- This piece closes the gear side of a robot joint, clamps the gear's brim and holds the motor shaft's front bearing.
- Datum: the brim's rear face, z toward the motor.
- Brim: Ø110 outside, Ø92 bore. The gear's thin web lies at z = -2.1; inside Ø62 there is room forward to z = -23.
- Motor case: Ø110 flange from z = 4, bore Ø85.15. Windings start at z = 7.
- Eight M5 screws, and two opposite M3 midway between them, pass through on a 100 circle and clamp the stack.
- Ball bearing 25 x 37 x 7, from z = -3.4 to 3.6. A snap ring, Ø27.5 x 1.2, sits on the shaft just ahead of it.
- Grease seal 25 x 32 x 4, ahead of the snap ring.
- Retainer: Ø66 x 1.9, four M2 screws on a 58 circle, with a patch that seals their threads against the gear's grease. It must press on the bearing's outer ring.
- Gear thrust 164 N, either way.
- 900 a year.

Three things must share one axis: gear, bearing and motor. I turn the plate from 6061 and let short pilots do the centring. A Ø91.96 step, 1 high, enters the brim, and a Ø85.11 spigot, 1.5 high, enters the motor case. The clamped flange between them is 4 thick.

The bearing seat is bored to Ø36.99, so the outer ring sits tight. It is 6.8 deep for a 7 wide bearing. A full-width ring thus stands 0.2 proud, and the retainer presses on it before touching the plate; that holds the 164 N thrust both ways. But a standard bearing may be up to 0.12 narrow, and in a seat 6.9 deep the narrowest would lie 0.02 below the recess's floor, unclamped. So that floor lies at z = 3.4, and every ring stands 0.08 to 0.2 proud. The retainer lies in a Ø66.25 recess, flush with the spigot and 1.5 clear of the windings.

A Ø43 hub reaches forward into the gear's free middle. Ahead of the bearing it has 2 mm of room for the snap ring, then a 1.2 web, then the seal's pocket. The M2 threads run through 4.4 of metal, over two diameters. The piece is left bare.

The model, in CadQuery:

```python
"""Large bearing plate. The brief's datum, the brim's rear face, lies at z = 36 here."""

import cadquery as cq

EDGE = 0.5  # lead-in chamfer
FINE_EDGE = 0.3
PILOT_PLAY = 0.04  # on diameter, off the spigot
STATOR_BOND = 0.15  # on diameter, for hot-cured epoxy
BEARING_GRIP = 0.01  # M7
LASER_PLAY = 0.25  # on diameter, at a laser-cut edge
CLEAR = {2: 2.4, 2.5: 2.9, 3: 3.4, 4: 4.5, 5: 5.5, 8: 9}

retainer_d, retainer_circle = 66, 58
seat = 1.5
bearing_d = 110
outer, skirt = 28, 3.5
brim, brim_bore, plate = 3, 92, 4
shelf_circle, shelf_bolt = 100, 5
case_bolt, stator_d = 3, 85
ball, grease_seal = (25, 37, 7), (25, 32, 4)

RETAINER = 1.9
RETAINER_NIP = 0.2  # by which a full-width front rotor bearing stands out of its seat; it may be 0.12 narrow
RETAINER_SCREW, RETAINER_SCREWS = 2, 4
SNAP_ROOM = 2  # in the bearing plate, for the shaft's snap ring

outer_start = seat + skirt
outer_end = outer_start + outer
brim_end = outer_end + brim
plate_end = brim_end + plate
spigot_end = plate_end + 1.5
retainer_start = spigot_end - RETAINER
front_ball = retainer_start - ball[2]
hub_start = front_ball - SNAP_ROOM - 1.2 - grease_seal[2]
case_bore = stator_d + STATOR_BOND
SHELF_BOLTS = 8


def broken(outline):
    """The corners (radius, z) of a half section given as (diameter, z) or (diameter, z, chamfer)."""
    corners, points = [cq.Vector(p[0] / 2, p[1]) for p in outline], []
    for k, p in enumerate(outline):
        here = corners[k]
        beside = (corners[k - 1], corners[(k + 1) % len(corners)])
        points += [here + (other - here).normalized() * p[2] for other in beside] if len(p) > 2 else [here]
    return [(p.x, p.y) for p in points]


def bearing_plate():
    """Clamps the flexspline's brim; holds the front rotor bearing, its retainer and the grease seal."""
    shaft, ball_d = ball[0], ball[1] - BEARING_GRIP
    _, seal, seal_width = grease_seal
    hub, brim_d, spigot, step = ball[1] + 6, brim_bore - PILOT_PLAY, case_bore - PILOT_PLAY, brim_end - 1
    recess, floor, web = retainer_d + LASER_PLAY, retainer_start - RETAINER_NIP, front_ball - SNAP_ROOM
    outline = [
        (seal, hub_start, FINE_EDGE), (hub, hub_start, EDGE), (hub, step),
        (brim_d, step, FINE_EDGE), (brim_d, brim_end), (bearing_d, brim_end, FINE_EDGE),
        (bearing_d, plate_end, FINE_EDGE), (spigot, plate_end), (spigot, spigot_end, FINE_EDGE),
        (recess, spigot_end, FINE_EDGE), (recess, floor),
        (ball_d, floor, FINE_EDGE), (ball_d, front_ball), (seal, front_ball), (seal, web),
        (shaft + 3, web), (shaft + 3, hub_start + seal_width), (seal, hub_start + seal_width),
    ]
    return (
        cq.Workplane("XZ")
        .polyline(broken(outline))
        .close()
        .revolve(360, (0, 0, 0), (0, 1, 0))
        # housing screws
        .copyWorkplane(cq.Workplane("XY", origin=(0, 0, plate_end)))
        .polarArray(shelf_circle / 2, 180 / SHELF_BOLTS, 360, SHELF_BOLTS)
        .hole(CLEAR[shelf_bolt])
        # case screws
        .copyWorkplane(cq.Workplane("XY", origin=(0, 0, plate_end)))
        .pushPoints([(0, shelf_circle / 2), (0, -shelf_circle / 2)])
        .hole(CLEAR[case_bolt])
        # retainer threads
        .copyWorkplane(cq.Workplane("XY", origin=(0, 0, floor)))
        .polarArray(retainer_circle / 2, 45, 360, RETAINER_SCREWS)
        .hole(RETAINER_SCREW)
    )


result = bearing_plate()
```
